A drone's stabilised camera hangs from three small motors whose axes meet in the camera's centre. This part joins the first motor, which pans, to the second, which rolls. Take the camera's centre as datum.
- Pan motor: vertical axis through the datum; its turning face looks down, 46 mm above the datum. The part lies under it.
- Roll motor: level axis through the datum; its fixed face looks backward, 49 mm behind the datum. The part lies behind it.
- Both faces are 28 mm across, with four M2.5 threads, 4 mm deep, on a 19 mm circle at 45 degrees to the part's middle plane. Both have a 5 mm hollow shaft.
- The roll motor and all it carries weigh about 0.16 kg. Motor torque is up to 0.08 N m.
- Outdoor use; 60 a year.

Two faces at right angles, joined by the shortest way, make an L. I bend it from one strip of 2 mm 5052 aluminium, which takes a 2 mm inside radius and needs no joint that could work loose.

The weight hangs at most 49 mm from the upright leg: 1.6 N x 49 mm = 78 N mm. The third motor, which tilts the camera, can add its 80 N mm, which makes 158 N mm. Across two screw holes 22.2 x 2 mm of metal remain, at 11 MPa, so the sheet is chosen for stiffness and handling. It also leaves an M2.5 x 5 screw 3 mm of thread in the motor.

The legs are as wide as the motors, 28 mm, and end in round corners that follow them. Each has a 5 mm hole in line with the hollow shaft and four 2.9 mm screw holes. All holes lie far from the bend, so the laser cuts them in the flat blank and they stay round. Black anodising protects it outdoors.

The part in CadQuery (millimetres):

```python
"""Yaw arm, drawn upside down: x looks forward and z down. The pan motor's face lies on z = 0, and the camera's centre at (47, 0, 46)."""

from math import cos, radians, sin
import cadquery as cq

ELBOW_T = 2
GIMBAL_D = 28
GIMBAL_BORE = 5
M25_CLEAR = 2.9
GIMBAL_SCREWS = [(9.5 * cos(radians(a)), 9.5 * sin(radians(a))) for a in range(45, 360, 90)]
GIMBAL_DROP = 44
GIMBAL_BACK = 49


def elbow_sheet(first, second):
    """An arm of two round-ended legs, whose motor faces lie first and second from the inner corner."""
    half, r = GIMBAL_D / 2, GIMBAL_D / 2 - 1
    t, bend = ELBOW_T, 2 * ELBOW_T
    end = first - t + half
    top = second + t + half
    return (
        cq.Workplane("XZ")
        .moveTo(end, 0)
        .lineTo(0, 0)
        .tangentArcPoint((-bend, bend), relative=False)
        .lineTo(-bend, top)
        .lineTo(-t, top)
        .lineTo(-t, bend)
        .tangentArcPoint((0, t), relative=False)
        .lineTo(end, t)
        .close()
        .extrude(half, both=True)
        .edges(">X and |Z")
        .fillet(r)
        .edges(">Z and |X")
        .fillet(r)
    )


def elbow_holes(plane, origin):
    """The motor's bore and screw holes, through one leg."""
    return (
        cq.Workplane(plane, origin=origin)
        .circle(GIMBAL_BORE / 2)
        .pushPoints(GIMBAL_SCREWS)
        .circle(M25_CLEAR / 2)
        .extrude(ELBOW_T)
    )


YAW_ARM = (GIMBAL_BACK, GIMBAL_DROP)


def elbow(first, second):
    return (
        elbow_sheet(first, second)
        .cut(elbow_holes("XY", (first - ELBOW_T, 0, 0)))
        .cut(elbow_holes("YZ", (-2 * ELBOW_T, 0, ELBOW_T + second)))
    )


result = elbow(*YAW_ARM)
```
